On the flat rear wall of an outdoor robot, a charging socket, a gauge and a key switch need a housing that holds them clear of the wall and shields their leads. From the housing's centre, the three fittings sit 4 mm low at 85 mm left, centre and 85 mm right; each needs a 22.5 mm hole and reaches 30 mm back from the rear of its head. A 2 mm trim plate behind their heads takes M4 screws at 120 mm to each side, 26 mm up and 34 mm down. Two upright rails on the wall, with outer faces 360 mm apart, have M5 threads 22 mm from the wall, at 19 and 57 mm above and below centre. The fittings are watertight, with moulded leads that run straight back through glands in the wall, one behind each fitting; the glands' nuts stand up to 8 mm out from the wall. 40 sets are built a year.

The fittings keep water out by themselves, so the housing only has to shield and carry. It can be an open-backed pan folded from one 2 mm sheet of S235, laser cut and powder coated.

The pan's side walls go over the rails, and the M5 screws go in from the sides, four on each. It is 365 mm wide and so 361 mm inside, which gives 0.5 mm of room on each side, less the coat. At 364 mm it would be 360 mm inside, the same as over the rails: a powder coat of some 0.08 mm on each wall would make it 0.16 mm too tight to slip on. The front face stays free of mounting screws, and the box comes off backward with its fittings in place, once their leads are freed inside the robot.

At 45 mm deep it leaves 43 mm inside. The fittings' shanks reach 26 mm into that. The other 17 mm takes the glands' nuts with at least 9 mm to spare, and the leads run straight across it. The height of 158 mm holds the row of screws with 22 mm to each end.

The corners between the folded walls are cut back by 5 mm and left open. That spares welding, and lets water that gets in run out.

The part in build123d (millimetres):

```python
"""Rear box."""

import math
from functools import cache
from build123d import *

BOX_HALF, BOX_DEPTH, BOX_ZS, BOX_T = 182.5, 45, (380, 538), 2  # inside, 0.5 wider on each side than over the rails, for the coat
BOX_SCREW_ZS = (402, 440, 478, 516)
PLATE_Z, FITTING_X, PANEL_HOLE = 455, 85, 22.5
PLATE_SCREWS = [(s * 120, z) for s in (-1, 1) for z in (-30, 30)]
CLEAR = {3: 3.4, 4: 4.5, 5: 5.5, 6: 6.6, 8: 9, 10: 11, 12: 13, 16: 17.5}
Z = Vector(0, 0, 1)


def path(points, closed=False):
    """Lines through (x, y) or (x, y, radius), with those corners rounded."""
    spots, corners = [Vector(p[0], p[1]) for p in points], []
    for k, p in enumerate(spots):
        r = points[k][2] if len(points[k]) > 2 else 0
        if not r:
            corners.append((p, None, p))
            continue
        a, b = (spots[k - 1] - p).normalized(), (spots[(k + 1) % len(spots)] - p).normalized()
        half = math.radians(a.get_angle(b)) / 2
        reach = r / math.tan(half)
        corners.append((p + a * reach, p + (a + b).normalized() * (r / math.sin(half) - r), p + b * reach))
    edges = []
    for k, (start, middle, end) in enumerate(corners):
        if middle is not None:
            edges.append(Edge.make_three_point_arc(start, middle, end))
        following = corners[(k + 1) % len(corners)][0]
        if (closed or k + 1 < len(corners)) and (following - end).length > 1e-6:
            edges.append(Edge.make_line(end, following))
    return Wire(edges)


def outline(points):
    area = sum(a[0] * b[1] - a[1] * b[0] for a, b in zip(points, [*points[1:], points[0]]))
    return Face(path(points if area > 0 else points[::-1], True))


def folded(line, t, r):
    """Section of a sheet of thickness t that lies left of the line, with bends of inside radius r."""
    spots, near, far = [Vector(*p) for p in line], [], []
    for k, p in enumerate(spots):
        a = (p - spots[k - 1] if k else spots[1] - p).normalized()
        b = (spots[k + 1] - p).normalized() if k + 1 < len(spots) else a
        bend, q = a.cross(b).Z, p + Z.cross(a + b) * (t / (1 + a.dot(b)))
        radii = (0, 0) if abs(bend) < 1e-9 else (r + t, r) if bend > 0 else (r, r + t)
        near.append((p.X, p.Y, radii[0]))
        far.append((q.X, q.Y, radii[1]))
    return outline(near + far[::-1])


def holes(d, points, plane=Plane.XY, depth=None):
    """Holes at these points of a plane: through all, or so deep under it."""
    with Locations(plane), Locations(*points):
        Cylinder(d / 2, depth or 2000, align=(Align.CENTER, Align.CENTER, Align.MAX if depth else Align.CENTER), mode=Mode.SUBTRACT)


BOX_MID, BOX_H = sum(BOX_ZS) / 2, BOX_ZS[1] - BOX_ZS[0]


@cache
def make_rear_box():
    """A pan whose rim lies on the rear wall at z = 0."""
    h, inset = BOX_H / 2, 2 * BOX_T + 1
    with BuildPart() as piece:
        extrude(Plane.XZ * folded([(BOX_HALF, 0), (BOX_HALF, BOX_DEPTH), (-BOX_HALF, BOX_DEPTH), (-BOX_HALF, 0)], BOX_T, 2), h - inset, both=True)
        extrude(Plane.YZ * folded([(h, 0), (h, BOX_DEPTH), (-h, BOX_DEPTH), (-h, 0)], BOX_T, 2), BOX_HALF - inset, both=True)
        holes(CLEAR[5], [(z - BOX_MID, 22) for z in BOX_SCREW_ZS], Plane.YZ)
        holes(PANEL_HOLE, [(x, PLATE_Z - BOX_MID) for x in (-FITTING_X, 0, FITTING_X)])
        holes(CLEAR[4], [(x, y + PLATE_Z - BOX_MID) for x, y in PLATE_SCREWS])
    return piece.part


result = make_rear_box()
```
